- Needed: stiffening for the outer side of an access platform that overhangs its supports. 12 a year.
- Lengths count from the platform's front edge, heights from the beams' underside.
- Two cross beams end at this side, each 100 mm wide and 150 mm high, at 0 to 100 and 290 to 390 mm.
- A joist lies on them, from 150 to 270 mm high and 1,810 mm long, with an 8 mm deck on top.
- The outer faces of beams, joist and deck are flush.
- Load: two people, 2 kN, at the joist's far end.
- Indoors, with some oil mist. The beams' open ends should be closed.

Past the rear beam the joist overhangs by 1,420 mm, so two people bend it there with 2 kN x 1.42 m = 2.84 kN m. The flush faces invite a flat plate welded over everything.

It is 6 mm mild steel S235, laser-cut and painted with the platform. It runs the full 278 mm from the beams' underside to the deck's top. Even alone, that section takes 2.84 kN m / 77,300 mm3 = 37 N/mm2.

The plate covers both beam ends, which closes the tubes and ties them to the joist. It keeps its full depth to 670 mm, well past the rear beam. Then it tapers to 88 mm at 790 mm, so that the stiffness doesn't end in one step. There are no holes and no folds.

CAD program (FreeCAD, mm):

```python
"""Platform gusset.

The platform's front edge lies at y = 1750, the beams' underside at z = 1100
and the flush outer faces, which the plate is welded to, at x = 0.
"""

import FreeCAD as App
import Part
from FreeCAD import Vector

SLIDE_TOP = 1100
DECK_BEAM = (100, 150, 12.5)
JOIST = (60, 120, 4)
DECK_T = 8
JOIST_Z = SLIDE_TOP + DECK_BEAM[1]
DECK_Z = JOIST_Z + JOIST[1] + DECK_T
PLATFORM_Y = (1750, 3560)

near = PLATFORM_Y[0]

corners = [(near, SLIDE_TOP), (near + 670, SLIDE_TOP), (near + 790, SLIDE_TOP + 190), (near + 790, DECK_Z), (near, DECK_Z)]
points = [Vector(0, y, z) for y, z in corners]
result = Part.Face(Part.makePolygon(points + points[:1])).extrude(Vector(6, 0, 0))

Part.show(result)
```
